We need the radial bearing for the driven end of a ball screw, inside an outdoor electric push rod. The screw's drive gear has a ground steel hub, 19.96 mm in diameter, which turns in a boss of the die-cast aluminium housing.

Take the boss's rear face as datum. Its 23 mm bore runs 8 mm forward and ends at the washer of a thrust bearing, which covers the edge of the bore and must sit flat. The gear teeth are centred 5.5 mm behind the datum. The screw's next support is at least 62.5 mm in front of it.

The hub turns both ways at 224 rpm, for 2.8 million turns in all. An overload clutch limits the tooth force to 263 N. The case is closed, sees −30 to +70 °C and is never opened for greasing. We build 20,000 actuators a year, with one bearing in each.

The bearing must last without service at a modest speed, so I chose a plain bush of oil-filled bronze, pressed, sintered and re-pressed to size.

The teeth overhang the bush, which raises its load to 263 x 68 / 58.75 = 304 N. On 20 x 7.5 mm that is 2.0 MPa, at a sliding speed of π x 20 x 224 / 60 = 235 mm/s. Both are light for this material.

The outside is 23.07 mm, a press of 0.07 mm in the 23 mm bore. Aluminium outgrows bronze by only about 0.006 mm here over a 50 °C rise, so the bush stays tight when hot.

Both outer edges have a chamfer of 0.3 mm x 45°, which brings the leading end down to 22.47 mm, so the bush enters the bore freely before it begins to press. Square edges would stand 0.035 mm outside the bore all round, and would shave the aluminium that has to grip the bush, or start askew. With both ends alike, it can go in either way round. The chamfers leave 6.9 mm of its length to grip.

Pressing closes the bore, so I make it 20.05 mm, 0.09 mm over the hub. Even if the whole press reached the bore, about 0.02 mm of running clearance would remain.

The length is 7.5 mm in an 8 mm seat, so the bush cannot stand proud and tilt the thrust washer.

CAD program (CadQuery, mm):

```python
"""Hub bush."""

import cadquery as cq

HUB_BORE = 23
HUB_D = 20
HUB_BUSH_BORE, HUB_BUSH_D, HUB_BUSH_L = HUB_D + 0.05, HUB_BORE + 0.07, 7.5
HUB_BUSH_CHAMFER = 0.3  # at 45 degrees on both outer edges, leads the bush into its bore

bore = HUB_BUSH_BORE
outside = HUB_BUSH_D
height = HUB_BUSH_L

result = (
    cq.Workplane("XY").circle(outside / 2).extrude(height)
    .edges("%CIRCLE").chamfer(HUB_BUSH_CHAMFER)
    .faces(">Z").workplane().hole(bore)
)
```
